- Bearing for the left end of a microscope's coarse focus shaft. Distances run outward from the arm's centre plane.
- Arm: cast aluminium with a 14 mm reamed bore. There is metal round it only from 15.5 to 21.5 mm; further in, the arm is hollow.
- Shaft: steel, 10 mm journal from 5 to 23.1 mm. At its inner end stands a 13 mm pinion, at its outer end a gear wheel that is pressed on later. Both turn with the shaft and must not rub hard on the bush.
- A second gear passes 23.3 mm out.
- Load: with a coarse knob forced at its stop, the rack pushes with 125 N and the gear wheel with 101 N (estimates). Allow the sum, 226 N.
- Motion: slow, about half a turn over the full travel.
- 5 to 40 °C, greased once for ten years. Quantity: 20,000 a year.

A steel shaft turning in cast aluminium would wear it, so the bearing is a brass bush. It is turned, with seat and bore cut in one chucking so that they run true to each other.

The bore is 10.05 mm, 0.05 mm over the journal. Pressing closes it by up to about 0.015 mm where the arm grips, so about 0.035 mm of play is left there. The bush is 17.9 mm long and fills the space between pinion and wheel with 0.2 mm to spare, so it also locates the shaft endways. That length brings support right up to the pinion, although the arm grips only 6 mm of it. The average pressure is low: 226 / (10 x 17.9) = 1.3 MPa. The ends bear more, because both loads act beyond them: the rack's 14 mm inward of the bush's middle, the wheel's 10.8 mm outward. When they push opposite ways, they tilt the shaft with 125 x 14 + 101 x 10.8 = 2840 N mm, which puts about 6 x 2840 / (10 x 17.9²) = 5.3 MPa on the ends. That is still low for greased brass at this speed.

The seat is knurled on the lathe. Over the knurl it is 0.03 mm larger than the arm's bore, for a press fit. A taper from 13 mm leads it in. An 18 mm flange, 1.5 mm thick, lands on the arm and ends the pressing at the right depth. The flange finishes 0.3 mm short of the passing gear.

The model, in CadQuery:

```python
"""Left bush."""

import cadquery as cq

PLAY = 0.05
PRESS = 0.03  # the seat is knurled on the lathe, and drawn plain
BUSH_END = 21.5


def turned(*profile):
    """A solid turned about Z, through corners (diameter, z)."""
    return (
        cq.Workplane("XZ")
        .polyline([(d / 2, z) for d, z in profile])
        .close()
        .revolve(360, (0, 0), (0, 1))
    )


result = turned(
    (10 + PLAY, 5.1),
    (13, 5.1),
    (14 + PRESS, 6.5),
    (14 + PRESS, BUSH_END),
    (18, BUSH_END),
    (18, 23),
    (10 + PLAY, 23),
)
```
